- Closes the blind end of a worm reducer's barrel and backs up the worm's thrust bearings; 5,000 needed yearly.
- Datum: the barrel's end face. The barrel is 54 outside, bored 35 H7, with three M5 threads on a 45 circle.
- The bearing's outer ring, 35 across, lies 5.5 mm inside. A 28 x 35 x 0.5 shim goes on it, and the cover must press on that.
- A lock nut 25 across, with the shaft's tail in it, turns at 1,650 rpm and ends 0.5 mm inside the datum.
- Thrust: 1,000 N outward.
- Oil at up to 0.3 bar must stay in.
- A 32 x 22 nameplate is stuck on the outside.

The thrust comes out through the bearing's outer ring, so the cover has a hollow spigot, 5 mm long, that presses on the shim. Three screws share 1,000 N, 333 N each.

The spigot is cored to 29 mm and the hollow runs 0.5 mm past the joint face. That leaves 1 mm between the turning nut and the cover, and keeps the wall about 4 mm as cast, which suits a pressure die casting in A380.

Its outside is turned to 34.97, a close slide in the bore, with a groove 1.15 deep for a 1.5 mm O-ring, squeezed about 22%. The joint face is turned in the same cut, so it is square to the spigot. The rim is 55 across and 4 thick, with a plain flat outside for the nameplate.

CAD program (build123d, mm):

```python
"""End cover."""

from functools import cache
from math import radians, tan
from build123d import *

stock = 0.5
draft = 2
blend = 0.8
edge_break = 0.3  # on the machined edges that a hand meets
end_bearing = (15, 35, 11)
groove_width = 2
groove_depth = 1.15
groove_land = 1.5
screw_hole = 5.5
spigot_play = 0.03
end_circle = 45
cover_screws = 3
cover_d, cover_t = 55, 4
cover_spigot, cover_bore, nut_room = 5, 29, 0.5
edge = 0.5
BASE = (Align.CENTER, Align.CENTER, Align.MIN)


def slope(length, angle=draft):
    return length * tan(radians(angle))


def rounded(points, corners, radius=blend):
    """A polygon with a radius at the listed corners."""
    face = Face(Wire.make_polygon(points))
    return face.fillet_2d(radius, [face.vertices().sort_by_distance(points[k])[0] for k in corners]) if corners else face


def turned(points, plane=Plane.XY, mode=Mode.ADD, blends=()):
    """A body of revolution about the plane's normal, from (radius, height) corners."""
    add(Solid.revolve(plane * (Plane.XZ * rounded(points, blends)), 360, Axis(plane.origin, plane.z_dir)), mode=mode)


def turn_spigot(bore, length):
    """Seat face on z = 0 and, under it, a spigot with lead-in and O-ring groove."""
    r, groove, end = (bore - spigot_play) / 2, -groove_land - groove_width, -length
    turned([(0, end), (r - edge, end), (r, end + edge), (r, groove), (r - groove_depth, groove), (r - groove_depth, -groove_land),
            (r, -groove_land), (r, 0), (cover_d, 0), (cover_d, end - 1), (0, end - 1)], mode=Mode.SUBTRACT)


@cache
def cover_casting():
    """z runs outward from the barrel's end, x downward; parted on the inner face."""
    low, spigot, lean = -cover_spigot - stock, end_bearing[1] / 2 + stock, slope(cover_spigot, 5)
    with BuildPart() as casting:
        turned([(0, nut_room), (cover_bore / 2 - lean, nut_room), (cover_bore / 2, low), (spigot, low), (spigot + slope(cover_spigot), -stock),
                (cover_d / 2, -stock), (cover_d / 2 - slope(cover_t + stock), cover_t), (0, cover_t)], blends=(1, 4, 6))
    return casting.part


with BuildPart() as cover:
    add(cover_casting())
    turn_spigot(end_bearing[1], cover_spigot)
    chamfer(cover.edges().filter_by(GeomType.CIRCLE).sort_by(SortBy.RADIUS)[-1], edge_break)
    with PolarLocations(end_circle / 2, cover_screws):
        Cylinder(screw_hole / 2, cover_t, align=BASE, mode=Mode.SUBTRACT)

result = cover.part
```
